Two leads leave a small valve housing through its back wall, and a pull on them must not reach their solder joints, 22 mm along the leads inside. Design the piece that holds them there.

Datum is the lower housing's rim at the middle of the 1.5 mm wall, z up.

- Lower housing: its rim is flat at z 0.
- Cover: comes down from above with an open notch 3.8 mm high, 7.4 mm wide at the rim and 7.0 mm at the top.
- Leads: one red and one black, PVC-covered, 1.55 mm across, 3 mm apart at z 2.
- Inside, a steel plate lies 0.2 mm below the rim, close to the wall.

The pull is 25 N and may come on one lead alone. Fitters also bend the leads sharply outside. Red and black must not change places at assembly. Indoors, -10 to 50 °C; 20,000 pieces a year.

A 25 N pull has to end in the housing wall, even when it comes on a single lead. I injection-mould TPU straight onto the two leads, because it bonds to their PVC cover and stays flexible. The bond is 6.85 mm long, so one lead puts 25 / (π × 1.55 × 6.85) = 0.75 MPa on it. That grip still needs a pull test.

Two flanges, each 1.5 mm thick, straddle the wall with a 1.6 mm gap between them. They pass pull, push and twist into the housing. The neck is 4 mm high in a 3.8 mm notch, so the cover presses it 0.2 mm onto the rim and it cannot rattle.

The outer flange reaches 1.5 mm below the rim. The inner one stops at the rim, above the steel plate. Turned over, its long side would hit that plate, so the piece fits one way up and the colours stay in place.

Outside, a tapered nose stands 2.25 mm beyond the flange and eases the leads' bend.

The model, in build123d:

```python
"""Grommet. Its origin lies level with the leads' axes, 2 mm above the brief's datum on the rim; y points out of the housing."""

from build123d import *

VALVE_L = 35
WALL = 1.5
DRAFT = 0.5
ROUND = 0.4
LEAD_D = 1.55
LEAD_PITCH, GROMMET_W, GROMMET_H, GROMMET_LIP, GROMMET_NOSE = 3, 7, 4, 1.5, 3


def drafted(sketch, root, tip, rounded=False):
    """A sketch drawn at the level root and extruded, narrowing, to the level tip."""
    with BuildPart() as solid:
        base = Plane((0, 0, root), z_dir=(0, 0, tip - root))
        extrude(Pos(0, 0, root) * sketch, abs(tip - root), base.z_dir)
        draft(solid.faces().filter_by(Axis.Z, reverse=True), base, DRAFT)
        if rounded:
            fillet(solid.edges().group_by(Axis(base.origin, base.z_dir))[-1], ROUND)
    return solid.part


def lead_pair(length):
    """Two straight leads along y, as they lie in the grommet."""
    with BuildPart() as leads:
        with GridLocations(LEAD_PITCH, 0, 2, 1):
            Cylinder(LEAD_D / 2, length, rotation=(90, 0, 0))
    return leads.part


half, flange_y = GROMMET_H / 2, WALL + 0.05
neck, flange = Rectangle(GROMMET_W, 2 * flange_y), RectangleRounded(GROMMET_W + 2 * GROMMET_LIP, WALL, 0.5)
with BuildPart() as grommet:
    for way in (-1, 1):
        add(drafted(neck, 0, way * half, rounded=True))
        add(drafted(Pos(0, flange_y) * flange, 0, way * (half + GROMMET_LIP), rounded=True))
    for tip in (-half, half + GROMMET_LIP):  # the inner flange ends over the steel plate, so it fits one way up only
        add(drafted(Pos(0, -flange_y) * flange, 0, tip, rounded=True))
    with BuildSketch(Plane.XZ.offset(-flange_y)):  # this nose eases the leads' bend
        SlotCenterToCenter(LEAD_PITCH, GROMMET_H)
    extrude(amount=-GROMMET_NOSE, taper=10)
    add(lead_pair(VALVE_L), mode=Mode.SUBTRACT)

result = grommet.part
```
